This is the turning handle on top of a fused switch. It joins a vertical pivot to the lever that an operator pulls with a hookstick.

Datum: the pivot's axis at the handle's underside, in the OFF position; x right, y to the rear, z up.

- The pivot's spigot is 15 mm across with flats 11 mm apart, square to x. It rises 2.8 mm. An 18 mm washer and an M6 screw clamp the handle down on it.
- The hookstick lever lies flat against the handle at x = 9, between y = 32 and 57, on two 4 mm rivets at y = 43, z = 32.5 and 41.
- The hookstick pulls with up to 150 N along x, at y = 93, z = 50.
- The swing is 60°, anticlockwise from above. Whatever is lower than z = 24 must stay within 92 mm of the axis, as a rail stands behind.
- Indoors, painted surroundings.

The pull acts 50 mm up and well behind the rivets, so it both bends and twists whatever carries the lever. I use one blank of S355, 3.04 mm thick, laser-cut, bent and powder coated. It stands 0.2 mm above the spigot, so the washer clamps the handle and not the spigot.

A step lifts the plate to a shelf, and a strap 25 mm wide turns up from the shelf at x = 9. The strap's root is then at 21.5 mm, and the pull bends it over 28 mm instead of almost 50: 150 × 28 / (25 × 3.04² / 6) = 109 MPa. The twist, 150 × 48 N mm, adds a shear of about 101 MPa. Together they make some 205 MPa, against a yield of 355.

The bends have an inside radius of 5.8 mm. The strap is flat from z = 28.8 on, just below the lower rivet's head. The rivet holes are drilled in a jig after bending. They and the spigot's hole are plugged for coating: powder adds some 0.08 mm to each wall, and the rivets have only 0.1 mm of play in all, the spigot 0.2 mm.

CAD program (FreeCAD, mm):

```python
"""Handle."""

import math

import FreeCAD as App
import Part
from FreeCAD import Vector

HEAVY = 3.04
HEAVY_RADIUS = 5.8
PLAY = 0.2
SPIGOT_D = 15
SPIGOT_FLATS = 11
CRANK_HEIGHT, LEVER_X, LEVER_Y = 23, 9, (32, 57)
LEVER_RIVETS = [(43, 32.5), (43, 41)]  # the lower one clears the bend


def outline(*corners):
    """A closed outline; a corner is (x, y), or (x, y, radius)."""
    points = [Vector(c[0], c[1], 0) for c in corners]
    bends = []
    for i, corner in enumerate(corners):
        point = points[i]
        if len(corner) == 2:
            bends.append((point, None, point))
            continue
        radius = corner[2]
        a = (points[i - 1] - point).normalize()
        b = (points[(i + 1) % len(points)] - point).normalize()
        half = a.getAngle(b) / 2
        setback = radius / math.tan(half)
        middle = point + (a + b).normalize() * (radius / math.sin(half) - radius)
        bends.append((point + a * setback, middle, point + b * setback))
    edges = []
    for (start, middle, end), following in zip(bends, bends[1:] + bends[:1]):
        if middle is not None:
            edges.append(Part.Arc(start, middle, end).toShape())
        edges.append(Part.LineSegment(end, following[0]).toShape())
    return Part.Face(Part.Wire(edges))


def fold(placement, path, t, length, radius):
    """Bent sheet: path is its middle line on the placement's XY plane, radius the inside one."""
    radii = [0] + [radius] * (len(path) - 2) + [0]
    points, corners = [Vector(x, y, 0) for x, y in path], []
    for way in (1, -1):  # out along one face, back along the other
        line = points[::way]
        normals = [(b - a).normalize().cross(Vector(0, 0, 1)) for a, b in zip(line, line[1:])]
        for point, a, b, r in zip(line, normals[:1] + normals, normals + normals[-1:], radii[::way]):
            p = point + (a + b) * (t / 2 / (1 + a.dot(b)))
            corners.append((p.x, p.y, r + t * (a.cross(b).z > 0)) if r else (p.x, p.y))
    sheet = outline(*corners).extrude(Vector(0, 0, length))
    return sheet.transformed(placement.toMatrix())


def double_d(d, flats, height):
    box = Part.makeBox(flats, d + 1, height, Vector(-flats / 2, -(d + 1) / 2, 0))
    return Part.makeCylinder(d / 2, height).common(box)


top, step, left, right = CRANK_HEIGHT - HEAVY / 2, 24.5, 39, 78
bend = HEAVY_RADIUS + HEAVY / 2

crank = outline(
    (-22, step - bend, 14), (-22, -46, 10), (78, -22, 3), (91, -7, 2), (right, 8, 3), (right, step - bend)
).extrude(Vector(0, 0, HEAVY))
crank = crank.cut(double_d(SPIGOT_D + PLAY, SPIGOT_FLATS + PLAY, HEAVY))

yz = App.Placement(Vector(left, 0, 0), App.Rotation(Vector(1, 1, 1), 120))
riser = fold(
    yz,
    [(step - 12, HEAVY / 2), (step, HEAVY / 2), (step, top), (step + 12, top)],
    HEAVY, right - left, HEAVY_RADIUS,
)

plate = outline(
    (30, LEVER_Y[0]), (right, LEVER_Y[0]), (right, 38, 3), (60, LEVER_Y[1], 6), (30, LEVER_Y[1])
).extrude(Vector(0, 0, HEAVY))
plate.translate(Vector(0, 0, CRANK_HEIGHT - HEAVY))

xz = App.Placement(Vector(0, LEVER_Y[1], 0), App.Rotation(Vector(1, 0, 0), 90))
lever = fold(
    xz,
    [(30, top), (LEVER_X + HEAVY / 2, top), (LEVER_X + HEAVY / 2, 47)],
    HEAVY, LEVER_Y[1] - LEVER_Y[0], HEAVY_RADIUS,
)

handle = crank.multiFuse([riser, plate, lever]).removeSplitter()
for y, z in LEVER_RIVETS:
    handle = handle.cut(Part.makeCylinder(4.1 / 2, HEAVY + 2, Vector(LEVER_X - 1, y, z), Vector(1, 0, 0)))

result = handle
Part.show(result)
```
